In the base joint of a robot, a motor pinion drives this wheel, and the wheel drives the input of a reducer. It runs in grease at up to 1,050 rpm, in both directions, with constant starts and stops.

Datum: the reducer input's flat flange, z up along its axis. The flange is 125 mm across, with a spigot of 84.96 mm standing 6 mm up and six M8 threads on a 108 mm circle. Cables pass through its hollow middle.

The pinion has module 2, 30 teeth and a 20° pressure angle. Its axis is 130 mm away and its teeth run from z −2.5 to z 22. The ratio is 100:30. Peak motor torque is 71 N m. The pair may have 0.2 mm of backlash, half of it from this wheel.

Keep the screw heads below z 20. 1,500 a year; cost matters more than noise.

The ratio and centre distance fix 100 teeth of module 2, so the wheel is 204 mm over the tips. At peak the teeth carry 71/0.030 = 2.4 kN. Over a 20 mm face that is 2,370 × 2.24/(20 × 2) ≈ 130 MPa at the root, which case-hardened 16MnCr5 bears easily. The pinion overhangs the face by 2 mm or more at each end, so height errors do no harm.

The blank is turned, drilled, hobbed, hardened and polished. Only the bore and one face are ground, since they decide how true the wheel runs. Grinding the flanks as well would make it quieter but dearer. Each tooth is cut 0.1 mm thin to give its half of the backlash.

An 85 mm bore centres on the spigot. A recess 128 mm across and 9 mm deep leaves an 11 mm web under the M8 heads, which are 8 mm high and so stay 1 mm below the top.

CAD program (build123d, mm):

```python
"""S wheel."""

import math
from typing import NamedTuple
from build123d import *

UP = Location()
RIGHT = Rot(90, 0, 0)
PITCH = {3: 0.5, 4: 0.7, 5: 0.8, 6: 1, 8: 1.25, 10: 1.5, 12: 1.75, 16: 2, 20: 2.5}
CLEARANCE = {3: 3.4, 4: 4.5, 5: 5.5, 6: 6.6, 8: 9, 10: 11, 12: 13.5, 16: 17.5, 20: 22}
COUNTERBORE = {4: 8, 5: 10, 6: 11, 8: 15, 10: 18, 12: 20, 16: 26, 20: 40}
DRILL_POINT = 140
PRESSURE_ANGLE = 20
BACKLASH = 0.05


def sin(degrees):
    return math.sin(math.radians(degrees))


def cos(degrees):
    return math.cos(math.radians(degrees))


def polar(radius, degrees):
    return radius * cos(degrees), radius * sin(degrees)


def circle_of(count, diameter, first=0, step=None):
    return tuple(polar(diameter / 2, first + k * (step or 360 / count)) for k in range(count))


def lift(z):
    return Pos(0, 0, z)


def spin(degrees):
    return Rot(0, 0, degrees)


class Bolts(NamedTuple):
    """Screws of one joint. place is on the tapped piece's face, z toward the heads; grip runs from there to the heads."""
    place: Location
    spots: tuple
    size: int
    length: float
    grip: float
    sunk: float = 0  # depth of the counterbores
    through: float = 0  # the tapped hole opens into a room this deep
    head: str = "ISO4762"
    point: int = DRILL_POINT

    def on(self, frame):
        return self._replace(place=frame * self.place)

    @property
    def pitch(self):
        return PITCH[self.size]

    @property
    def thread(self):
        usual = math.ceil(self.length - self.grip + 2 * self.pitch)
        return self.through if 0 < self.through <= usual + 3 * self.pitch else usual

    @property
    def drilled(self):
        return self.through or math.ceil(self.thread + 2 * self.pitch)

    @property
    def name(self):
        return f"{self.head} M{self.size}x{self.length}"


class Turned(NamedTuple):
    """A round piece along z from start: steps of (diameter, up to z) outside and inside, with chamfered edges."""
    start: float
    outside: tuple
    inside: tuple = ()
    edge: float = 0.5

    @property
    def end(self):
        return self.outside[-1][1]

    def contour(self, inner=False):
        """(radius, z) along the outside or the bore."""
        steps, way, points = self.inside if inner else self.outside, -1 if inner else 1, []
        for k, (d, z1) in enumerate(steps):
            z0, ends = steps[k - 1][1] if k else self.start, []
            for near in (k - 1, k + 1):
                fall = way * (d - steps[near][0]) / 2 if 0 <= near < len(steps) else 3 * self.edge
                ends.append(self.edge if d and fall >= 2 * self.edge else 0)
            r, (c0, c1) = d / 2, ends
            points += [(r - way * c0, z0)] * bool(c0) + [(r, z0 + c0), (r, z1 - c1)] + [(r - way * c1, z1)] * bool(c1)
        return points


class Gear(NamedTuple):
    """Involute spur teeth from z0 to z1; a tooth lies on x."""
    # The flanks are polished in the tumbler, not ground as a robot's are, so a mesh is cut to 0.1 module of backlash:
    # the quench takes 0.13 of this pair's 0.2 mm at most
    module: float
    teeth: int
    z0: float
    z1: float

    @property
    def tip(self):
        return self.module * (self.teeth + 2)

    @property
    def backlash(self):
        return BACKLASH * self.module


S_WHEEL_BORE = 85
S_WHEEL = Gear(2, 100, 0, 20)
S_WHEEL_BLANK = Turned(0, ((S_WHEEL.tip, S_WHEEL.z1),), ((S_WHEEL_BORE, 11), (128, S_WHEEL.z1)))
S_WHEEL_BOLTS = Bolts(UP, circle_of(6, 108), 8, 20, S_WHEEL_BLANK.inside[0][1])


def outline(points):
    """A polygon; a third number rounds that corner."""
    with BuildSketch() as shape:
        Polygon(*[p[:2] for p in points], align=None)
        for x, y, *radius in points:
            if radius and radius[0]:
                fillet(shape.vertices().sort_by_distance((x, y, 0))[0], radius[0])
    face = shape.sketch.face()
    return face if face.normal_at().Z > 0 else -face


def revolved(points, place=UP, mode=Mode.ADD):
    """Revolves (radius, z[, corner radius]) about the z axis of place."""
    revolve(place * RIGHT * outline(points), Axis(place), mode=mode)


def turn(piece, place=UP, mode=Mode.ADD):
    bore = piece.contour(True) if piece.inside else [(0, piece.start), (0, piece.end)]
    revolved(piece.contour() + bore[::-1], place, mode)


def sink(points, place, spots):
    """Cuts one hole of that half section at each spot."""
    hole = Solid.revolve(RIGHT * outline(points), 360, Axis.Z)
    add([place * Pos(x, y) * hole for x, y in spots], mode=Mode.SUBTRACT)


def cleared(bolts):
    r, big, top = CLEARANCE[bolts.size] / 2, COUNTERBORE.get(bolts.size, 0) / 2, bolts.grip + bolts.sunk
    sink(((0, 0), (r, 0), (r, bolts.grip)) + ((big, bolts.grip), (big, top)) * bool(bolts.sunk) + ((0, top),), bolts.place, bolts.spots)


def tooth_gap(module, teeth, backlash):
    """The room between two involute teeth, on the x axis."""
    pitch = module * teeth / 2
    base, root, tip = pitch * cos(PRESSURE_ANGLE), pitch - 1.25 * module, pitch + 1.2 * module

    def involute(r):
        angle = math.acos(min(base / r, 1))
        return math.tan(angle) - angle

    def flank(r, side):
        return polar(r, side * math.degrees((math.pi * module / 2 + backlash) / (2 * pitch) - involute(pitch) + involute(r)))

    start = max(root, base)
    with BuildSketch() as gap:
        with BuildLine():
            for side in (1, -1):
                ThreePointArc(*[flank(r, side) for r in (start, (start + tip) / 2, tip)])
                if start > root:
                    Line(flank(root, side), flank(start, side))
            for r in (root, tip):
                Line(flank(r, 1), flank(r, -1))
        make_face()
    return gap.sketch.face()


def cut_teeth(gear):
    gap = tooth_gap(gear.module, gear.teeth, gear.backlash)
    extrude([lift(gear.z0) * spin(360 * (k + 0.5) / gear.teeth) * gap for k in range(gear.teeth)], gear.z1 - gear.z0, dir=(0, 0, 1), mode=Mode.SUBTRACT)


with BuildPart() as piece:
    turn(S_WHEEL_BLANK)
    cut_teeth(S_WHEEL)
    cleared(S_WHEEL_BOLTS)

result = piece.part
```
